A small walking robot has a floor board and a lid board. This part covers the body's left side, where children grip it.

Datum: floor board's top face, on the centre line; x left, y back, z up, in mm.

- Lid underside at z 45.5. Two posts, 5 across flats, end at z 44 at x 24.5, y −10.5 and 15.5; M2.5 lid screws enter them.
- Controller socket: out to x 28.5, y −24 to −17, 10 high.
- Controller's front face at y −21.3, in view out to x 18. Its button, 6.2 square, centred at x 20, z 24.3, stands 4.3 proud.
- Power switch, 10.6 long and 5.8 high, passes through the side at y 0.
- Rear cover's inner face at y 26.5; its M2.5 screws at x 23, z 20 and 39 need threads here.
- A 9 mm grommet sits inside that cover at x 16.5, z 8.5.
- A cell holder on that cover's inner face reaches out to x 17.3, between z 13.5 and 43.2.
- An infrared sensor hangs under the lid from x 31.2 outwards, y −18 to −12.5, down to z 40.2.
- The part comes off sideways, once the lid is off, with the controller in place.
- 2,000 a year.

One piece has to reach the lid, chest and rear cover, so I fold it from 1.5 mm 5052: a side wall with three flanges. Laser and brake suit 2,000 a year without a die. The laser leaves every cut edge square, and a burr there can cut a child's finger, above all at the button notch. So the blank is tumbled before it is folded, until its edges are free of burrs and rounded by about 0.3 mm; the model leaves this rounding out.

The wall's inner face is at x 29, 0.5 clear of the socket. The top flange fills the 1.5 mm between posts and lid, and is clamped there. It alone sets the height; the other edges stand 0.4 off both boards.

The chest flange ends at x 18.3 and lies 0.7 in front of the controller. Its button notch reaches x 24.5 and is open towards the centre, so the part slides off past the button. A notch 11.6 wide in the lower edge, up to z 6, clears the switch.

The rear flange takes two clinch nuts in 4.2 mm holes, because 1.5 mm of sheet holds only about three M2.5 threads. The nuts grip in the metal at the hole's rim, which tumbling would round away, so the laser cuts these holes at 3 mm, and they are drilled out to 4.2 after tumbling, while the blank is still flat. The model has them at their finished 4.2 mm, so the laser's cutting file must be given the 3 mm. Below z 15 it steps back to x 22, 1 mm from the grommet. Relief slots 1.5 wide flank the top fold.

The part in CadQuery (millimetres):

```python
"""Left body side. A cover that hangs from two pillars; it slides off sideways and frees the micro:bit."""

import math

import cadquery as cq

SHEET = 1.5  # the flat blank is tumbled, which rounds its edges by about 0.3; not drawn
BEND_R = 1.5  # the least that 5052 bears
FOLD = SHEET + BEND_R  # from an outer face to where its bend ends
RELIEF = 1.5  # slots beside the folds
RELIEF_R = 0.7
M2_5_CLEAR = 2.7
CLINCH_HOLE = 4.2  # as finished: laser-cut at 3, drilled out after tumbling
SERVO_UP = 6.8
EAR_T = 2.5
COLLAR_H = 4
SPLINE_H = 3
SPLINE_TOP = SERVO_UP + COLLAR_H + SPLINE_H
HORN_FACE = SPLINE_TOP + 1.2
LEG_TOP = 37
HIP_EAR_Z = LEG_TOP + HORN_FACE
SPACER_H = 1.5
DECK_Z = HIP_EAR_Z - EAR_T - SPACER_H
BODY_W, BODY_H = 61, 45.5
BODY_FRONT, BODY_REAR = -23.5, 26.5
EDGE_GAP = 0.4  # cut edges stand off the boards; the top flange alone sets the height
CHEST_X = 18.3
BUTTON_NOTCH_X, BUTTON_NOTCH_H = 24.5, 11.6
SIDE_NOTCH_W, SIDE_NOTCH_H = 11.6, 6  # for the power switch
BOARD_SCREW_X, BOARD_SCREW_Y = 24.5, (-10.5, 15.5)
TOP_FLANGE_X, TOP_FLANGE_Y = 21, (-14, 19.5)
REAR_FLANGE_X, REAR_FLANGE_LOW_X, REAR_FLANGE_STEP = 18.5, 22, 15
BACK_SCREW_X, BACK_SCREW_Z = 23, (20, 39)
SOCKET_H = 10
BIT_Z = DECK_Z + 3
BIT_MIDDLE = 21.3


def outline(corners):
    """A closed outline through corners (u, v), or (u, v, radius) where they are rounded."""
    points = [c[:2] for c in corners]
    sketch = cq.Sketch().polygon(points + points[:1])
    for u, v, radius in (c for c in corners if len(c) == 3):
        sketch = sketch.reset().vertices(cq.selectors.NearestToPointSelector((u, v, 0))).fillet(radius)
    return sketch.reset()


def bend(centre, one_way, other_way, length):
    """A square bend about centre, between two outward directions; it runs along their cross product."""
    normal = cq.Vector(*one_way).cross(cq.Vector(*other_way))
    mid = math.sqrt(0.5)
    return (
        cq.Workplane(cq.Plane(origin=centre, xDir=one_way, normal=normal))
        .moveTo(BEND_R, 0)
        .lineTo(FOLD, 0)
        .threePointArc((FOLD * mid, FOLD * mid), (0, FOLD))
        .lineTo(0, BEND_R)
        .threePointArc((BEND_R * mid, BEND_R * mid), (BEND_R, 0))
        .close()
        .extrude(length)
    )


def across_y(y):
    """The upright plane at y; it faces the front."""
    return cq.Workplane("XZ", origin=(0, y, 0))


out, notch = BODY_W / 2, SIDE_NOTCH_W / 2
x, front, rear, top = out - FOLD, BODY_FRONT + FOLD, BODY_REAR - FOLD, BODY_H - FOLD
foot, rim, (flange0, flange1) = EDGE_GAP, BODY_H - EDGE_GAP, TOP_FLANGE_Y
chest_z, button_z = SOCKET_H + EDGE_GAP, BIT_Z + BIT_MIDDLE - DECK_Z
wall = [(front + 1, foot), (-notch, foot), (-notch, SIDE_NOTCH_H, RELIEF_R), (notch, SIDE_NOTCH_H, RELIEF_R), (notch, foot), (rear, foot), (rear, rim),
        (flange1 + RELIEF, rim), (flange1 + RELIEF, top - RELIEF, RELIEF_R), (flange1, top - RELIEF, RELIEF_R), (flange1, top),
        (flange0, top), (flange0, top - RELIEF, RELIEF_R), (flange0 - RELIEF, top - RELIEF, RELIEF_R), (flange0 - RELIEF, rim),
        (front, rim), (front, chest_z), (front + 1, chest_z, RELIEF_R)]
low, high = button_z - BUTTON_NOTCH_H / 2, button_z + BUTTON_NOTCH_H / 2
chest = [(x, chest_z), (x, rim), (CHEST_X, rim, 1), (CHEST_X, high, 2), (BUTTON_NOTCH_X, high, 1),
         (BUTTON_NOTCH_X, low, 1), (CHEST_X, low, 2), (CHEST_X, chest_z, 1)]
rear_flange = [(x, foot), (x, rim), (REAR_FLANGE_X, rim, 1), (REAR_FLANGE_X, REAR_FLANGE_STEP, 1), (REAR_FLANGE_LOW_X, REAR_FLANGE_STEP, 2), (REAR_FLANGE_LOW_X, foot, 1)]
top_flange = [(x, flange0), (x, flange1), (TOP_FLANGE_X, flange1, 1), (TOP_FLANGE_X, flange0, 1)]
roof = cq.Workplane("XY", origin=(0, 0, BODY_H))

side = cq.Workplane("YZ", origin=(out, 0, 0)).placeSketch(outline(wall)).extrude(-SHEET)
# chest flange, notched for the micro:bit's button
side = side.union(bend((x, front, chest_z), (0, -1, 0), (1, 0, 0), rim - chest_z))
side = side.union(across_y(BODY_FRONT).placeSketch(outline(chest)).extrude(-SHEET))
# rear flange for the back plate
side = side.union(bend((x, rear, foot), (1, 0, 0), (0, 1, 0), rim - foot))
side = side.union(across_y(BODY_REAR).placeSketch(outline(rear_flange)).extrude(SHEET))
# top flange, clamped between the pillars and the shoulder board
side = side.union(bend((x, flange0, top), (0, 0, 1), (1, 0, 0), flange1 - flange0))
side = side.union(roof.placeSketch(outline(top_flange)).extrude(-SHEET))
side = side.cut(roof.pushPoints([(BOARD_SCREW_X, y) for y in BOARD_SCREW_Y]).circle(M2_5_CLEAR / 2).extrude(-SHEET))
side = side.cut(across_y(BODY_REAR).pushPoints([(BACK_SCREW_X, z) for z in BACK_SCREW_Z]).circle(CLINCH_HOLE / 2).extrude(SHEET))

result = side
```
